Close the sawn ends of a chair's footrest, so that bare shins and hands don't meet the metal edge and dirt stays out. The footrest is a square aluminium tube, 22 mm outside with 1.5 mm corners and 18 mm inside with 1 mm corners. Its underside has a 13 mm wide slit that runs out through the end. A bolt crosses the tube 10 mm from the end, in a 6.2 mm hole.

The closure is pushed in by hand or with a mallet and has to stay there through kicks, rain and wiping, with no other fixing. Each chair takes two, which makes 40,000 a year.

A soft push-in moulding needs no fixing and is kind to shins, so this is injection-moulded TPU. Its 2.5 mm head matches the tube's 22 mm square and 1.5 mm corners and covers the cut edge.

The shank is 18.6 mm square for an 18 mm bore, with two rows of barbs that stand 0.4 mm further out on each side. They slope toward the inner end, so it goes in more easily than it comes out, and a 0.6 mm chamfer starts it. The three closed walls and what is left of the slit wall hold it.

The shank is 6 mm long, because the bolt hole begins 6.9 mm from the end. It is hollow, with walls of about 2.3 mm. That lets the barbs give as they enter and keeps the thickness close to the head's, so that it moulds evenly. The core and the head's edge have 1° of draft.

CAD program (FreeCAD, mm):

```python
"""Footrest cap."""

from math import radians, tan

import FreeCAD as App
import Part
from FreeCAD import Vector

PLUG_WALL = 2.3
PLUG_FILLET = 1
LEAD_IN = 0.6
DRAFT = 1
PLUG_TIGHT, BARB, BARB_PITCH, NECK = 0.6, 0.4, 2.5, 1  # soft barbed shanks, oversize by twice what bore and mould stray
CAP_BARBS = 2
CAP_LENGTH = NECK + CAP_BARBS * BARB_PITCH
BAR = 22
BAR_CORNER = 1.5
BAR_WALL = 2
CAP_T = 2.5

wide = BAR - 2 * BAR_WALL + PLUG_TIGHT
Z_AXIS = Vector(0, 0, 1)


def rounded_square(side, corner, z, height, inset):
    """Rounded square block standing on z, each side moving in by inset towards the top."""
    c = side / 2 - corner
    low, high = side / 2, side / 2 - inset
    profile = Part.makePolygon([
        Vector(-low, -c, z),
        Vector(low, -c, z),
        Vector(high, -c, z + height),
        Vector(-high, -c, z + height),
        Vector(-low, -c, z),
    ])
    slab = Part.Face(profile).extrude(Vector(0, 2 * c, 0))
    cross = slab.copy()
    cross.rotate(Vector(0, 0, 0), Z_AXIS, 90)
    parts = [cross]
    for i in range(4):
        cone = Part.makeCone(corner, corner - inset, height, Vector(c, c, z), Z_AXIS, 90)
        cone.rotate(Vector(0, 0, 0), Z_AXIS, 90 * i)
        parts.append(cone)
    return slab.multiFuse(parts).removeSplitter()


cap = rounded_square(BAR, BAR_CORNER, 0, CAP_T, CAP_T * tan(radians(DRAFT)))

neck = Part.makeBox(wide, wide, NECK, Vector(-wide / 2, -wide / 2, -NECK))
upright = [e for e in neck.Edges if abs(e.tangentAt(e.FirstParameter).z) > 0.5]
neck = neck.makeFillet(BAR_CORNER, upright)
cap = cap.fuse(neck)

for n in range(CAP_BARBS):
    barb = rounded_square(wide, BAR_CORNER, -NECK - (n + 1) * BARB_PITCH, BARB_PITCH, -BARB)
    cap = cap.fuse(barb)
cap = cap.removeSplitter()
bottom = min(cap.Faces, key=lambda f: f.CenterOfMass.z)
cap = cap.makeChamfer(LEAD_IN, bottom.Edges)

pocket = rounded_square(
    wide - 2 * PLUG_WALL, BAR_CORNER, -CAP_LENGTH, CAP_LENGTH, CAP_LENGTH * tan(radians(DRAFT))
)
top = max(pocket.Faces, key=lambda f: f.CenterOfMass.z)
pocket = pocket.makeFillet(PLUG_FILLET, top.Edges)

result = cap.cut(pocket)
Part.show(result)
```
